Two upright oil tubes on a loader's tilt cylinder carry hoses at their tops, and a tug on one hose would bend its tube alone. A pair of these parts, facing each other, ties the tubes together. The datum is the point midway between the tubes. They are 15.875 mm in diameter and parallel, with their axes 32 mm to either side. One M8 screw passes through the datum, square to the plane of the tubes, and draws the pair together. Only 30 mm of straight tube is free along their length. The parts live outdoors in mud. With two in each cylinder, the need is 1,000 a year.

A strip of 4 mm S355, laser cut and bent on a press brake, makes the part without tooling of its own. Both halves are the same piece, one turned round.

The strip is 24 mm wide, which fits the 30 mm of free tube. In the middle it is flat, with an 8.4 mm hole for the screw. On each side a 30° knee leads out to a saddle that wraps 70° of the tube, so the grip is spread rather than on a line.

When the saddles first touch the tubes, the flat is still 0.5 mm short of the middle plane. Two halves thus start 1 mm apart, and the screw squeezes the tubes before the flats meet. Grip is by friction alone, so it isn't a handle for lifting the cylinder.

The part in CadQuery (millimetres):

```python
"""Clamp half."""

from math import cos, radians, sin
import cadquery as cq

TUBE = 15.875
LINE_R, LINE_ANGLE = 74, 60
LINE_Y = LINE_R * sin(radians(LINE_ANGLE))
CLAMP_T = 4
CLAMP_W = 24
CLAMP_GAP = 1  # at first touch; tightening sets the strips to the tubes until the flats meet
CLAMP_RAMP, CLAMP_WRAP, CLAMP_TAIL, CLAMP_BEND_R = 30, 70, 6.5, 4
RAMP = radians(CLAMP_RAMP)
CLAMP_SLOPE = (TUBE / 2 * cos(RAMP) - CLAMP_GAP / 2 - (CLAMP_BEND_R + CLAMP_T) * (1 - cos(RAMP))) / sin(RAMP)
CLAMP_FLAT = LINE_Y / 2 - (TUBE / 2 + CLAMP_BEND_R + CLAMP_T) * sin(RAMP) - CLAMP_SLOPE * cos(RAMP)
SCREW_HOLE = 8.4

middle = (CLAMP_GAP + CLAMP_T) / 2
knee_r = CLAMP_BEND_R + CLAMP_T / 2
saddle_r = (TUBE + CLAMP_T) / 2
end = radians(CLAMP_WRAP - CLAMP_RAMP)

knee = (middle + knee_r * (1 - cos(RAMP)), CLAMP_FLAT + knee_r * sin(RAMP))
slope = (knee[0] + CLAMP_SLOPE * sin(RAMP), knee[1] + CLAMP_SLOPE * cos(RAMP))
saddle = (saddle_r * cos(end), LINE_Y / 2 + saddle_r * sin(end))  # about the tube's centre
tail = (saddle[0] - CLAMP_TAIL * sin(end), saddle[1] + CLAMP_TAIL * cos(end))

path = (
    cq.Workplane("XY")
    .moveTo(middle, 0)
    .lineTo(middle, CLAMP_FLAT)
    .tangentArcPoint(knee, relative=False)
    .lineTo(*slope)
    .tangentArcPoint(saddle, relative=False)
    .lineTo(*tail)
)
clamp = (
    cq.Workplane("XZ", origin=(middle, 0, 0))
    .rect(CLAMP_T, CLAMP_W)
    .sweep(path)
    .mirror("XZ", union=True)
)
screw_hole = cq.Workplane("YZ").circle(SCREW_HOLE / 2).extrude(CLAMP_GAP + CLAMP_T)

result = clamp.cut(screw_hole)
```
